- Spreads the light of LEDs inside a toy quadcopter, at its toe and its heel. Both ends are alike; 200,000 a year.
- Datum: craft centre on the floor, x toward the end in question, z up; mm.
- It fills the gap between two frames, z 16 to 20.8, flush with their half-round outline of radius 13.7 about x 22.3. Arms begin at x 16.5.
- Both frames' rims have their inner face at radius 12.7.
- The upper frame has three pairs of ribs, at 0 and ±75° about x 22.3, radius 11.3 outward, z 20.8 to 22.5. Each pair leaves a gap of 1.08.
- A circuit board ends at x 33, underside z 19.5. At the toe it is screwed to the upper frame at x 20, and a switch at x 27.7 presses it down with 2.6 N.
- It must not rattle or drop out before the lower frame is on.

Opal PC scatters the light and is tough enough for a piece that forms the toe's outer wall. The band is a U with a 1.3 mm wall, injection moulded, and one shape serves both ends.

Three lugs stand just inside the rims, 0.1 mm clear of them. They taper to 1.17 mm at the top, about 0.08 mm more than the gaps between the ribs, so the band stays where it is pressed. Each lug also reaches 1 mm below the band, behind the lower rim, which then traps it.

The switch pushes on the board beyond its screws. A ledge 2.6 mm wide reaches 1.1 mm under the board's end and takes about 2.6 x 7.7 / 12.4 = 1.6 N, so the board does not bend away from the finger.

The model, in build123d:

```python
"""Light band. One opal band, for heel and toe alike; its lugs stand behind the rims of both frames and are pressed into the upper one's forks."""

from build123d import *

BODY_L, BODY_R = 72, 13.7
END_X = BODY_L / 2 - BODY_R  # centres of the round toe and heel
SEAM = 16
BAND_TOP = 20.8
WALL = 1
DRAFT = 1
ARM_ROOT_X = 16.5  # where the light bands end
BAND_WALL = 1.3
LUG_TURNS = (-75, 0, 75)
LUG_TOP = 22.2
BOARD_L = 66
BOARD_T = 1
BOARD_TOP = 20.5
LEDGE = 1.1  # of each light band, under the board's end
BOARD_FACE = BOARD_TOP - BOARD_T
LUG_FACE = BODY_R - WALL - 0.1
LUGS = [Pos(END_X, 0, 0) * Rot(0, 0, turn) for turn in LUG_TURNS]


def level(z):
    return Plane.XY.offset(z)


def block(x0, x1, y0, y1, z0, z1, draft=DRAFT):
    """A block that narrows from z0 toward z1."""
    with BuildPart(mode=Mode.PRIVATE) as piece:
        with BuildSketch(level(z0)):
            with Locations(((x0 + x1) / 2, (y0 + y1) / 2)):
                Rectangle(abs(x1 - x0), abs(y1 - y0))
        extrude(amount=z1 - z0, taper=draft)
    return piece.part


with BuildPart() as band:
    with BuildSketch(level(SEAM)):
        SlotOverall(BODY_L, 2 * BODY_R)
        SlotOverall(BODY_L - 2 * BAND_WALL, 2 * (BODY_R - BAND_WALL), mode=Mode.SUBTRACT)
        with Locations((ARM_ROOT_X + 0.1, 0)):
            Rectangle(BODY_L, BODY_L, align=(Align.MIN, Align.CENTER), mode=Mode.INTERSECT)
    extrude(amount=BAND_TOP - SEAM, taper=0.6)
    foot = (LUG_FACE - BAND_WALL, LUG_FACE, -BAND_WALL / 2, BAND_WALL / 2, SEAM)
    lug = block(*foot, LUG_TOP, 0.6)
    with Locations(*LUGS):
        add([lug.chamfer(0.3, None, lug.edges().group_by(Axis.Z)[-1]), block(*foot, SEAM - 1, 5)])
    add(block(BOARD_L / 2 - LEDGE, BODY_L / 2 - BAND_WALL / 2, -BAND_WALL, BAND_WALL, SEAM, BOARD_FACE, 0.6))  # carries the board under a finger on the button

result = band.part
```
